- Job: front of the box that carries a table radio's panel; seen by everyone.
- Datum: outer face, middle of the length, lower edge.
- Floor below and panel above are 120 mm apart. The panel is 258 mm long here and ends flush with the outer face.
- Side walls: 12 mm thick, 120 mm high, with square ends that stop 7 mm behind the outer face. Their outer sides are 258 mm apart.
- One 3 x 20 mm wood screw comes down through the 5 mm panel, 92 mm right of the middle seen from outside and 7.5 mm behind the outer face.
- Load: half the set, 25 N, when it is lifted by the box.
- Heated rooms, dry in winter. 400 a year.

A visible wall in a wooden case asks for solid mahogany, sawn, rebated, drilled and varnished. The grain runs along the 258 mm, so shrinkage hardly alters the length between the side walls.

I make it 12 mm thick. The side walls stop 7 mm behind the face, so a rebate 5 mm deep and 12 mm wide at each end takes them. It hides their end grain from the front and squares the box while the glue sets. Each joint has 17 x 120 = about 2,000 mm² of glue, far more than 25 N needs.

The panel screw enters the wood by 15 mm. Its pilot hole is 2.1 mm across, 70 % of the screw, and 16 mm deep, so the point does not bottom. With its centre 7.5 mm from the face, the hole still has 3.4 mm of wood behind it.

CAD program (FreeCAD, mm):

```python
"""Front wall."""

import FreeCAD as App
import Part
from FreeCAD import Vector

PILOT = 0.7
PANEL_SCREW = (3, 20)
BOX_X, BOX_Y, WALL_H, WALL_T, WALL_REBATE, PANEL_T = 264, 258, 120, 12, 5, 5
DETECTOR_Y = -92
FRONT_SCREW = (-124.5, DETECTOR_Y)

pilots = [FRONT_SCREW]

wall = Part.makeBox(BOX_Y, WALL_T, WALL_H, Vector(-BOX_Y / 2, 0, 0))

rebates = [
    Part.makeBox(
        2 * WALL_T, 2 * WALL_REBATE, WALL_H, Vector(x - WALL_T, WALL_T - WALL_REBATE, 0)
    )
    for x in (-BOX_Y / 2, BOX_Y / 2)
]

holes = [
    Part.makeCylinder(
        PILOT * PANEL_SCREW[0] / 2,
        PANEL_SCREW[1] + 1 - PANEL_T,
        Vector(-y, x + BOX_X / 2, WALL_H),
        Vector(0, 0, -1),
    )
    for x, y in pilots
]

result = wall.cut(rebates + holes)
Part.show(result)
```
